- Centres and carries a lift-off tube bowl, and turns freely with it. Heights are from the face on which the bowl stands.
- Bowl: plain 48.3 mm bore, 3.8 kg when full, lifted on and off by hand.
- Fixed stub on the axis, with two bearings: 24 mm outside from -5 to 0, and 21 mm outside from +28 to +33. The upper one takes the weight. The stub ends at +36, with a retaining ring 15 mm across above the upper bearing.
- Fixed funnel above the stub: 42 mm across, rim at +58. Overflow drips from it at about 20 mm radius.
- Below: a drain pipe whose top is at -8.5, and a collecting well 66 mm across.
- Buffers, salts and solvents spill here and must not reach the bearings.
- Yearly need: 1,500.

Liquid has to pass two bearings without touching them, and that shapes the piece. It is turned from acetal, which stands buffers and slides easily in the bowl's bore. Moulding would be cheaper by the piece, but walls of up to 13 mm would sink.

The body is 48 mm across, 0.15 mm a side inside the bowl. A 58 mm flange carries the bowl and drips inside the 66 mm well. Both bearings press in from below with 0.08 mm of grip, and their seats are bored in one chucking so that they line up. A lip above the upper bearing passes the weight to it.

The top is a 43 mm cup round the funnel. Overflow lands in a moat 6 mm wide and 5 mm deep, and leaves through three 5.5 mm holes at 18 mm radius. These keep about 3.3 mm of wall toward the lower bearing and toward the outside.

CAD program (build123d, mm):

```python
"""Spindle. The face on which the bowl stands, the brief's zero, lies at z = 115 here."""

from build123d import *

EDGE = 0.5  # lead-in on turned corners
SPINDLE_D, SPINDLE_TOP, FLANGE_D, FLANGE_Z, FLANGE_H = 48, 173, 58, 107.5, 7.5
LOWER_BEARING, LOWER_BEARING_Z = (15, 24, 5), 110  # S6802-2RS, stainless and sealed
UPPER_BEARING, UPPER_BEARING_Z = (12, 21, 5), 143  # S6801-2RS, stainless and sealed
SPINDLE_RELIEF_D, SPINDLE_LIP_D, SPINDLE_CUP_D, SEAT_GRIP = 21.6, 19.4, 43, 0.08
MOAT_R, MOAT_W, MOAT_DEPTH, WEEP_D, WEEP_COUNT = 18, 6, 5, 5.5, 3  # spills pass the bearings by, into the deck's well
STUB_TOP = 151
UP = (Align.CENTER, Align.CENTER, Align.MIN)


def rod(d, z0, z1, at=(0, 0), mode=Mode.ADD):
    """A plain cylinder between two heights."""
    with Locations((*at, min(z0, z1))):
        Cylinder(d / 2, abs(z1 - z0), align=UP, mode=mode)


def stepped(start, steps, edge=EDGE):
    """The (r, z) outline of a shaft whose steps (d, end) follow start, with its outer corners chamfered."""
    outline, radii = [], [0, *(d / 2 for d, _ in steps), 0]
    for k, (d, end) in enumerate(steps):
        r, low, high = d / 2, min(edge, d / 2 - radii[k]), min(edge, d / 2 - radii[k + 2])
        outline += [(r - low, start), (r, start + low)] if low > 0 else [(r, start)]
        outline += [(r, end - high), (r - high, end)] if high > 0 else [(r, end)]
        start = end
    return [p for p, q in zip(outline, [None, *outline]) if p != q]


def half_section(outline):
    """The face between an (r, z) outline and its axis."""
    with BuildSketch(Plane.XZ) as section:
        Polygon((0, outline[0][1]), *outline, (0, outline[-1][1]), align=None)
    return section.sketch


CIRCLIP_Z = UPPER_BEARING_Z + UPPER_BEARING[2]
SPINDLE_OUTLINE = stepped(FLANGE_Z, [(FLANGE_D, FLANGE_Z + FLANGE_H), (SPINDLE_D, SPINDLE_TOP)], 1)
LOWER_SEAT_R, UPPER_SEAT_R = ((bearing[1] - SEAT_GRIP) / 2 for bearing in (LOWER_BEARING, UPPER_BEARING))
SPINDLE_SEATS = [(LOWER_SEAT_R + EDGE, FLANGE_Z), (LOWER_SEAT_R, FLANGE_Z + EDGE), (LOWER_SEAT_R, LOWER_BEARING_Z + LOWER_BEARING[2]),
                 (SPINDLE_RELIEF_D / 2, LOWER_BEARING_Z + LOWER_BEARING[2]), (SPINDLE_RELIEF_D / 2, UPPER_BEARING_Z - 2), (UPPER_SEAT_R, UPPER_BEARING_Z - 1),
                 (UPPER_SEAT_R, CIRCLIP_Z), (SPINDLE_LIP_D / 2, CIRCLIP_Z), (SPINDLE_LIP_D / 2, STUB_TOP)]

with BuildPart() as spindle:
    revolve(half_section(SPINDLE_OUTLINE), Axis.Z)
    revolve(half_section(SPINDLE_SEATS), Axis.Z, mode=Mode.SUBTRACT)
    rod(SPINDLE_CUP_D, STUB_TOP, SPINDLE_TOP, mode=Mode.SUBTRACT)
    with BuildSketch(Plane.XY.offset(STUB_TOP)):
        Circle(MOAT_R + MOAT_W / 2)
        Circle(MOAT_R - MOAT_W / 2, mode=Mode.SUBTRACT)
    extrude(amount=-MOAT_DEPTH, mode=Mode.SUBTRACT)
    with PolarLocations(MOAT_R, WEEP_COUNT):
        rod(WEEP_D, FLANGE_Z, STUB_TOP, mode=Mode.SUBTRACT)

result = spindle.part
```
